On the return stroke something has to hold the gun's plunger rod still while the drive slides back over it. That is this part's job.

The rod is 5.9 mm, zinc plated, with friction from 0.10 oiled to 0.3 dry. The drive drags it back with up to 6 N oiled and 8 N dry. The rod must also carry the hanging gun, 5.4 N. But it should yield at 30 N or so, because leftover pressure in the cartridge has to push it back. A first 0.4 mm of that movement should be free.

The part sits in a pocket 6.4 mm long along the rod, between two flat steel faces. The pocket's floor is 7.2 mm below the rod's axis and its sides are 19.3 mm apart. It is open at the top, and the part goes in there last, by hand, and should pull out again for cleaning. The rod's top and bottom get scarred by the drive. We'll need 300,000 a year.

Holding 10 N on an oiled rod takes 100 N of pressure in all, and the same pressure gives 30 N when dry. Two spring legs, one on each side of the rod, share it at 50 N each and rub clear of the scars.

The shape is a hairpin of spring steel strip, pushed on from above. Its legs lean in 7°, so they close under the rod and hold the clip down. Below that they flare out 35° as a lead-in, and their rounded tips reach the pocket's floor.

The program draws the clip as it sits on the rod. Made to that shape, its legs would only touch the rod and hold nothing. So each leg must be formed 5.5° further in, about 1.1 mm at the rod, and springing it open again gives the 50 N.

The strip is 6 mm wide, which leaves the 0.4 mm of free movement. At 0.8 mm thick, with the rod about 12 mm below the bow, the bending stress is 50 × 12/0.64 = 940 MPa, a load for hardened spring strip only. The bends have an inside radius of 3.2 mm, four thicknesses, so hardened strip can be formed without cracking. It is phosphated and oiled.

CAD program (OpenSCAD, mm):

```openscad
/*
Friction clip. A hairpin of spring strip, pushed over the rod from above; it rubs on the rod's sides, clear of the drive's scars.

Drawn as fitted on the rod; free, each leg is bent 5.5 degrees further in.
*/

$fn = 96;
eps = 0.01;

ROD_D = 5.9;
CLIP_W = 6;
CLIP_T = 0.8;
CLIP_BEND = 3.2;
CLIP_TOP = 12;
CLIP_WAIST = -3.5;
CLIP_TIP = 4.5;
// its legs close in under the rod, and open again as a lead-in
CLIP_LEAN = 7;
CLIP_FLARE = 35;
CLIP_CORNER = 2;
POCKET_Z = CLIP_WAIST - CLIP_TIP * cos(CLIP_FLARE);

// The inside of a leg at height z, from the middle of the rod.
function leg_y(z) = (ROD_D / 2 + z * sin(CLIP_LEAN)) / cos(CLIP_LEAN);

// One leg of the clip, its inside (depth 0) or outside (depth CLIP_T), from the bow to the tip: y, z and a corner radius.
function clip_line(depth) =
    let (
        bow = leg_y(CLIP_TOP),
        waist = leg_y(CLIP_WAIST),
        mitre = depth / cos((CLIP_FLARE + CLIP_LEAN) / 2),
        mean = (CLIP_FLARE - CLIP_LEAN) / 2
    )
    [
        [bow + depth * (1 + sin(CLIP_LEAN)) / cos(CLIP_LEAN), CLIP_TOP + depth, CLIP_BEND + depth],
        [waist + mitre * cos(mean), CLIP_WAIST + mitre * sin(mean), CLIP_BEND + CLIP_T - depth],
        [waist + CLIP_TIP * sin(CLIP_FLARE) + depth * cos(CLIP_FLARE), POCKET_Z + depth * sin(CLIP_FLARE), 0]
    ];

function reverse(list) = [for (i = [len(list) - 1 : -1 : 0]) list[i]];
function unit(v) = v / norm(v);
function xy(p) = [p[0], p[1]];

// The corner b between a and c, as an arc of radius r.
function round_corner(a, b, c, r) =
    r == 0 ? [b] :
    let (
        u = unit(a - b),
        v = unit(c - b),
        half = acos(u * v) / 2,
        centre = b + unit(u + v) * r / sin(half),
        start = b + u * r / tan(half) - centre,
        from = atan2(start[1], start[0]),
        sweep = sign(cross(v, u)) * (180 - 2 * half),
        steps = ceil($fn * abs(sweep) / 360)
    )
    [for (i = [0 : steps])
        let (angle = from + sweep * i / steps)
        centre + r * [cos(angle), sin(angle)]];

function round_corners(points) =
    let (n = len(points))
    [for (i = [0 : n - 1])
        each round_corner(xy(points[(i + n - 1) % n]), xy(points[i]), xy(points[(i + 1) % n]), points[i][2])];

leg = concat(clip_line(0), reverse(clip_line(CLIP_T)));
points = concat(leg, [for (p = reverse(leg)) [-p[0], p[1], p[2]]]);

// Rounds one corner of the strip at the tip of the +y leg, on the x = 0 side.
module corner_cutter() {
    tip = leg[2];
    translate([0, tip[0], tip[1]])
        rotate([CLIP_FLARE, 0, 0])
            translate([0, CLIP_T + eps, 0])
                rotate([90, 0, 0])
                    linear_extrude(CLIP_T + 2 * eps)
                        difference() {
                            translate([-eps, -eps])
                                square(CLIP_CORNER + eps);
                            translate([CLIP_CORNER, CLIP_CORNER])
                                circle(r = CLIP_CORNER);
                        }
}

module clip() {
    difference() {
        rotate([90, 0, 90])
            linear_extrude(CLIP_W)
                polygon(round_corners(points));
        for (side = [0, 1], end = [0, 1])
            mirror([0, side, 0])
                translate([end * CLIP_W, 0, 0])
                    mirror([end, 0, 0])
                        corner_cutter();
    }
}

clip();
```
